The release button of a prosthetic leg's rotary lock wobbles unless its pin is well guided. Please design that guide. Distances are along the pin, from the leg's axis.

A steel disc has a 6 mm hole that opens at 27 mm, on a round boss 9.6 mm across. Inside it, a sliding key comes out as far as 23 mm. The pin is 3.92 mm in diameter. The button is hollow, 10.4 mm inside, with its floor at 36.5 mm. It has to stop solidly after 3 mm of travel. A coil spring, 7.8 mm inside and 9.4 mm outside, pushes on that floor and needs 8.5 mm of length when released.

Thumb force is up to 20 N. There's sweat and no regular greasing. Yearly need: 400.

The disc alone offers the pin only about one diameter of length beyond the key. So the guide reaches out inside the hollow button and holds the pin over 10 mm, or 2.5 diameters. It is phosphor bronze, which runs on steel with little grease, turned from bar.

Its shank is 6.04 mm, pressed into the disc from 27 mm in to 23.5 mm, half a millimetre short of the key. A 10 mm flange, 1 mm thick, seats on the boss and sets the depth. Its outer face, at 28 mm, leaves the spring its 8.5 mm.

The nose is 7 mm in diameter, so it also centres the spring. It ends at 33.5 mm, where the button's floor meets it after exactly 3 mm. The 4 mm bore gives the pin 0.08 mm of play before pressing.

The model, in CadQuery:

```python
"""Lock guide."""

import cadquery as cq

BUSH_PRESS = 0.04
LOCK_TRAVEL = 3
LOCK_PIN_D = 4
BUTTON_SEAT = 36.5
SLEEVE_SHANK = 6
SLEEVE_FLANGE = 10
SLEEVE_NOSE = 7
SLEEVE_FROM, SLEEVE_SEAT, SLEEVE_SPRING, SLEEVE_TO = 23.5, 27, 28, BUTTON_SEAT - LOCK_TRAVEL
LOCK_GUIDE = [(SLEEVE_SHANK - 0.3, SLEEVE_FROM), (SLEEVE_SHANK + BUSH_PRESS, SLEEVE_FROM + 0.3), (SLEEVE_SHANK + BUSH_PRESS, SLEEVE_SEAT), (SLEEVE_FLANGE, SLEEVE_SEAT),
              (SLEEVE_FLANGE, SLEEVE_SPRING), (SLEEVE_NOSE, SLEEVE_SPRING), (SLEEVE_NOSE, SLEEVE_TO - 0.4), (SLEEVE_NOSE - 0.8, SLEEVE_TO)]
SIDE = "XZ"  # sketches of the side view; its normal points to -y


def turned(profile):
    """A turned solid from its profile of diameters and heights, closed along the axis."""
    points = [(0, profile[0][1])] + [(d / 2, z) for d, z in profile] + [(0, profile[-1][1])]
    return cq.Workplane(SIDE).polyline(points).close().revolve(360, (0, 0), (0, 1))


guide = turned(LOCK_GUIDE).cut(cq.Workplane("XY").circle(LOCK_PIN_D / 2).extrude(SLEEVE_TO))

result = guide
```
